A spark hood on a grinder stand needs a rod to turn on. The rod stands square on the arm, whose wall is 22.5 mm thick there, with a hole that narrows from 7.3 mm to 6.4 mm at the nut. An M6 nut is sunk flush in the far side of that wall. The hood's inner face must lie 125.25 mm from the near side of the arm, against a 1.6 mm washer. Outside it come the hood's 2.5 mm plate, another 1.6 mm washer, a 0.5 mm wave washer and an M6 lock nut 7 mm high. The hood's hole is 6.6 mm. The user swings the hood by hand, with up to 20 N across the rod's end, and its end should not visibly give. Hot sparks pass close by. Quantity: 20,000 a year.

Stiffness sets the diameter. At 20 N a 9 mm steel rod gives 0.2 mm at the hood; a 6 mm rod would give five times that. The 9 mm body also makes a shoulder for the M6 washer, 123.65 mm from the arm, which with the washer puts the hood at 125.25.

Both ends are M6. One is 22.5 mm long and ends flush with the sunk nut. The other is 15 mm, for a stack of 13.2 mm. At the arm a hexagon collar, 13 mm across flats and 5 mm high, gives a wide seat and takes a spanner. The M6 thread in the arm is the weakest section, 5.06 mm across its stress area: without any help from the collar it would see 20 x 125 / 12.7 = 197 MPa.

I cold-head it in C10C: ends extruded, collar upset and trimmed, threads rolled, then zinc plated. No metal is turned away.

CAD program (CadQuery, mm):

```python
"""Guard rod. A straight stud, M6 at both ends: its collar seats on the arm, and the guard on its shoulder."""

import math

import cadquery as cq

PIVOT_Y = -39
ARM_D = 22.5
GUARD_Y = 100
GUARD_T = 2.5
ROD_D, ROD_END = 9, 15
ROD_COLLAR, ROD_NECK = (13, 5), (5.35, 1.5)  # the collar's flats and height; the plain neck behind each thread
WASHER_T = 1.6

RIM_Y = PIVOT_Y + ARM_D / 2
ROD_L = GUARD_Y - GUARD_T - WASHER_T - RIM_Y


def shank(d, length):
    neck_d, neck_l = ROD_NECK
    neck = cq.Workplane("XY").circle(neck_d / 2).extrude(-neck_l)
    thread = (
        cq.Workplane("XY", origin=(0, 0, -neck_l))
        .circle(d / 2)
        .extrude(-(length - neck_l))
        .faces("<Z")
        .edges()
        .chamfer(0.6)
    )
    return neck.union(thread)


collar = cq.Workplane("XY").polygon(6, ROD_COLLAR[0] / math.cos(math.pi / 6)).extrude(ROD_COLLAR[1])

rod = (
    cq.Workplane("XY")
    .circle(ROD_D / 2)
    .extrude(ROD_L)
    .union(shank(6, ARM_D))
    .union(shank(6, ROD_END).rotate((0, 0, 0), (1, 0, 0), 180).translate((0, 0, ROD_L)))
    .union(collar)
)

result = rod
```
